Across the electronics bay of a small catamaran, something has to tie the two side walls together so that the bridge doesn't fold when the boat is lifted by its pontoons. That puts 43 N m of upright bending into this part at the centreline. Each wall is 3 mm plastic and has two M5 bolts, one 24 mm above the other, 145 mm from the centreline on the wall's outer face. The walls spread toward the stern at 25 degrees to the boat's length, and lean in toward the top by 3 degrees. The part should cross the bay 20 mm ahead of the bolts, in line with the frames outside. Sealant on the floor comes to 10 mm below the lower bolts, and a hatch frame starts 47 mm above them. The bay is damp but closed. One per boat, 25 a year.

Upright bending wants a plate on edge, and the bolts want a face that lies flat on a slanted wall. One strip of sheet does both: a web straight across, with a 34 mm tab at each end folded through 65 degrees to match the wall. At 25 a year a laser and a press brake need no tooling of their own.

The web is 53 mm deep at its ends, the full height of the tabs, and narrows to 30.5 mm in the middle. In 4 mm sheet that waist has a section modulus of 4 x 30.5² / 6 = 620 mm³, so 43 N m gives 69 MPa. The 5052-H32 yields near 190 MPa, and a trial fold must show that it takes the 5 mm inside radius without cracking. Anodising looks after the damp.

CAD program (build123d, mm):

```python
"""Fore beam, drawn where it stands in the boat: x points aft, y to starboard from the centreline, z up from the keels.
The web's forward face is at x = -330, and the bolts are near z = 381 and 405."""

import math
from build123d import *

WALL = 3
BOND = 0.1  # glue line; the shells are bedded on a gap-filling adhesive up to 3 thick
STARBOARD = 1
BODY_RIM = 347
NOSE_X, STERN_X = -499, 597
BODY_HALF = ((NOSE_X, 50), (-418, 93), (-336, 135), (-240, 176), (-134, 202), (0, 209), (150, 208), (297, 204), (447, 200), (STERN_X, 196))
BODY_LEAN = 0.035
BODY_RAKE = (0.05, 0.06)
BULKHEADS = ((-660, 1), (-330, 1), (381, -1))  # x of the smaller face, and the way to the other
FRAMES = BULKHEADS[1:]
BEAM_THICK, BEAM_BEND, BEAM_TAB, BEAM_Z, BEAM_WAIST = 4, 5, 34, (373, 426), 395
BEAM_BOLT, BEAM_BOLT_Z = 22, (381, 405)  # along the tab, and heights


def tan(degrees):
    return math.tan(math.radians(degrees))


def curve(rows, x):
    """The rows' values at x, on a fair curve that never overshoots them."""
    def rate(i):
        return [(b - a) / (rows[i + 1][0] - rows[i][0]) for a, b in zip(rows[i], rows[i + 1])]

    def slope(i):
        if i in (0, len(rows) - 1):
            return rate(max(i - 1, 0))
        return [2 * p * q / (p + q) if p * q > 0 else 0 for p, q in zip(rate(i - 1), rate(i))]

    k = min(max(sum(row[0] <= x for row in rows) - 1, 0), len(rows) - 2)
    h = rows[k + 1][0] - rows[k][0]
    t = min(max((x - rows[k][0]) / h, 0), 1)
    past = x - rows[k][0] - t * h
    return [(1 + 2 * t) * (1 - t) ** 2 * a + t * (1 - t) ** 2 * h * p + t * t * (3 - 2 * t) * b + t * t * (t - 1) * h * q + past * (q if t else p)
            for a, b, p, q in zip(rows[k], rows[k + 1], slope(k), slope(k + 1))][1:]


def gradient(rows, x, column=0):
    return curve(rows, x + 0.5)[column] - curve(rows, x - 0.5)[column]


def fan(a, b):
    """Five directions at even angles from a to b."""
    middle = (a + b).normalized()
    return [a, (a + middle).normalized(), middle, (middle + b).normalized(), b]


def body_rake(x):
    return BODY_RAKE[0] - sum(BODY_RAKE) * (x - NOSE_X) / (STERN_X - NOSE_X)


def facing(point, normal, x_dir=(0, 1, 0)):
    """A place whose z looks along normal."""
    normal = Vector(normal).normalized()
    x_dir = Vector(x_dir) - normal * normal.dot(Vector(x_dir))
    return Location(Plane(point, x_dir, normal))


def lifted(places, z):
    return [place * Pos(0, 0, z) for place in places]


def on_side(x, z, side):
    half = curve(BODY_HALF, x)[0] - (z - BODY_RIM) * BODY_LEAN
    slope = gradient(BODY_HALF, x)
    shear = body_rake(x)
    return facing((x + shear * (z - BODY_RIM), side * half, z), (-slope, side, BODY_LEAN + slope * shear), (1, 0, 0))


def beam_wall(k, side):
    """On the body's side, where a beam is bolted to it: x runs along the tab from the beam's face, y along the bend, up or down."""
    x, way = FRAMES[k]
    wall = Plane(on_side(x + way * BEAM_BOLT, sum(BEAM_BOLT_Z) / 2, side))
    corner = wall.origin - wall.x_dir * ((wall.origin.X - x) / wall.x_dir.X)
    return Plane(corner, wall.x_dir * way, wall.z_dir)


def beam_bolts(k, side):
    wall = beam_wall(k, side)
    up = math.copysign(1, wall.y_dir.Z) * wall.y_dir
    return [facing(wall.origin + wall.x_dir * BEAM_BOLT + up * (z - wall.origin.Z), wall.z_dir, wall.x_dir) for z in BEAM_BOLT_Z]


def bore(places, d, depth, proud=1):
    """Cuts a hole at each place, from proud above it to depth below."""
    add([place * Solid.make_cylinder(d / 2, depth + proud, Plane((0, 0, -depth))) for place in places], mode=Mode.SUBTRACT)


k = 0

(x, way), (low, high), t = FRAMES[k], BEAM_Z, BEAM_THICK
wall, outer = beam_wall(k, STARBOARD), BEAM_BEND + t
face, up = Vector(-way, 0, 0), math.copysign(1, wall.y_dir.Z) * wall.y_dir
setback = outer * tan(face.get_angle(wall.z_dir) / 2)
corner = wall.origin - wall.z_dir * (WALL + BOND) + up * (low - wall.origin.Z)
corner += wall.x_dir * ((x - corner.X) / wall.x_dir.X)
centre = corner + wall.x_dir * setback - wall.z_dir * outer
foot, head = (centre + face * outer + up * rise for rise in (0, high - low))
with BuildPart() as beam:
    with BuildLine():
        arcs = [ThreePointArc(*[centre + n * r for n in fan(face, wall.z_dir)[::2]]) for r in (outer, BEAM_BEND)]
        Polyline(arcs[0] @ 1, *[arc @ 1 + wall.x_dir * (BEAM_TAB - setback) for arc in arcs], arcs[1] @ 1)
        Line(arcs[0] @ 0, arcs[1] @ 0)
    extrude(Face(Wire(beam.pending_edges)), amount=high - low, dir=up)
    with BuildSketch(Plane.YZ.offset(x)):
        Polygon((0, BEAM_WAIST), (foot.Y - 44, BEAM_WAIST), (foot.Y - 12, foot.Z), (foot.Y, foot.Z), (head.Y, head.Z), (0, head.Z), align=None)
    extrude(amount=way * t)
    bore(lifted(beam_bolts(k, STARBOARD), -WALL), 5.5, t + 1)
    mirror(about=Plane.XZ)

result = beam.part
```
